Inside a servo motor, the front ball bearing must be clamped in its end plate. The clamp goes on the shaft before the bearing and is then trapped between bearing and rotor.

Datum: the bearing's rear face, positive toward the rotor.

- Bearing 40 mm outside, standing 0.1 mm out of the plate. Touch only its outer ring, outside 32 mm diameter; the seal lies 0.3 mm lower, and the inner ring is 24.4 mm across.
- Plate recess 58.3 mm across, with a 1 mm lead-in and an 8.3 mm slot running outward at 0°.
- M4 threads at radius 24, at 60, 180 and 300°; screws are driven through holes in the rotor.
- Shaft collar 24 mm, turning at 5,000 rpm.
- Rotor 74.6 mm across, its face at 9; screw heads are 4 mm high.
- Winding insulation beyond radius 38 starts at 3.
- Thrust 100 N toward the rotor.
- 500 a year.

The hard part is handling a piece that is hidden behind the rotor. A tab 8 mm wide reaches to radius 44, which is 6.7 mm past the rotor. The fitter holds the retainer by it, and in the plate's slot it brings the three screw holes into line.

The bore is 26 mm, so the 24 mm collar lets the piece hang at most 1 mm off centre. The recess's lead-in can then catch it. The 58 mm outside centres it with 0.3 mm of play.

At 2.5 mm thick with 4 mm screw heads, it leaves 2.5 mm to the rotor, and the tab passes 0.5 mm from the winding insulation. The bearing stands 0.1 mm proud, so tightening the screws nips the outer ring.

S355 sheet is laser cut, since the whole piece is a flat outline, then tumbled and zinc plated.

The part in CadQuery (millimetres):

```python
"""Bearing retainer."""

import math
import cadquery as cq

CLEARANCE = {2: 2.2, 2.5: 2.9, 3: 3.4, 4: 4.5, 5: 5.5}
RETAINER_M = 4
RETAINER_R = 24
RETAINER_ANGLES = (60, 180, 300)
RETAINER_D = 58
RETAINER_BORE = 26
RETAINER_T = 2.5
TAB_W = 8
TAB_R = 44


def polar(radius, angle):
    return radius * math.cos(math.radians(angle)), radius * math.sin(math.radians(angle))


def circle_of(radius, angles):
    return [polar(radius, angle) for angle in angles]


tab = cq.Workplane("XY").center(TAB_R / 2, 0).slot2D(TAB_R, TAB_W).extrude(RETAINER_T)

retainer = (
    cq.Workplane("XY")
    .circle(RETAINER_D / 2)
    .extrude(RETAINER_T)
    .union(tab)
    .cut(cq.Workplane("XY").circle(RETAINER_BORE / 2).extrude(RETAINER_T))
    .cut(
        cq.Workplane("XY")
        .pushPoints(circle_of(RETAINER_R, RETAINER_ANGLES))
        .circle(CLEARANCE[RETAINER_M] / 2)
        .extrude(RETAINER_T)
    )
)

result = retainer
```
